On each side of a machine table, a moving tongue passes through a long slot between the table's housing and the deck below. This part fills the space under the slot. Heights are from the deck's top, lengths from the middle of the side.

- The deck is 2 mm sheet with four 4.5 mm holes, at 110 and 330 to each side of the middle. They lie on a line 5 mm inside the housing's outer face, and are reached from below.
- The deck's inner edge is 13 mm inside that outer face.
- The part's visible face is flush with the housing.
- The housing's corner walls stand 740 mm apart.
- A brush hangs from above, with its tips at 20.3 mm. The tongue's underside passes at 23 mm.
- No working load, only wiping and the odd knock. Splashes of adhesive are wiped off.
- Needed: 50 a year.

This is a straight filler with one visible face, so a length of flat bar does the work: 6061, sawn and tapped in a jig. A folded sheet would need nuts or welded studs to hold it. Bar takes threads directly.

The section is 10 x 20 mm. The 20 mm height brings the top to just under the brush tips and leaves 3 mm below the passing tongue. The 10 mm width puts the deck's holes on the bar's centreline and keeps the whole foot on the deck, 3 mm from its inner edge.

The length is 738 mm, which leaves 1 mm to each corner wall.

Four M4 threads, 10 mm deep, enter from below. The outside therefore shows no screws, and nothing stands up where the brush and tongue pass.

The part in FreeCAD (millimetres):

```python
"""Side strip."""

from math import radians, tan
import FreeCAD as App
import Part
from FreeCAD import Vector

PITCH = {2: 0.4, 3: 0.5, 4: 0.7, 5: 0.8, 6: 1, 8: 1.25, 14: 1.5, 16: 2}  # M14 is a fine thread
TAP_DRILL = {2: 1.6, 3: 2.5, 4: 3.3, 5: 4.2, 6: 5, 8: 6.8, 14: 12.5, 16: 14}
DRILL_POINT = 140
DECK_Z = 850
HOUSING_D = 776
HOUSING_EAR = 18
SLOT_Z = (870, 885)  # bottom and top of the tongue's slot; like DECK_Z, from the floor
STRIP_T, STRIP_BOLT_Y = 10, (-330, -110, 110, 330)


def tapped(spot, m, depth):
    """A blind tapped hole, going up from the spot."""
    r = TAP_DRILL[m] / 2
    runout = 2 * PITCH[m]
    thread = Part.makeCylinder(m / 2, depth, spot)
    drill = Part.makeCylinder(r, runout, spot + Vector(0, 0, depth))
    point = Part.makeCone(r, 0, r / tan(radians(DRILL_POINT / 2)), spot + Vector(0, 0, depth + runout))
    return thread.multiFuse([drill, point])


half_length = HOUSING_D / 2 - HOUSING_EAR - 1
strip = Part.makeBox(STRIP_T, 2 * half_length, SLOT_Z[0] - DECK_Z, Vector(-STRIP_T / 2, -half_length, 0))
for y in STRIP_BOLT_Y:
    strip = strip.cut(tapped(Vector(0, y, 0), 4, 10))

result = strip
Part.show(result)
```
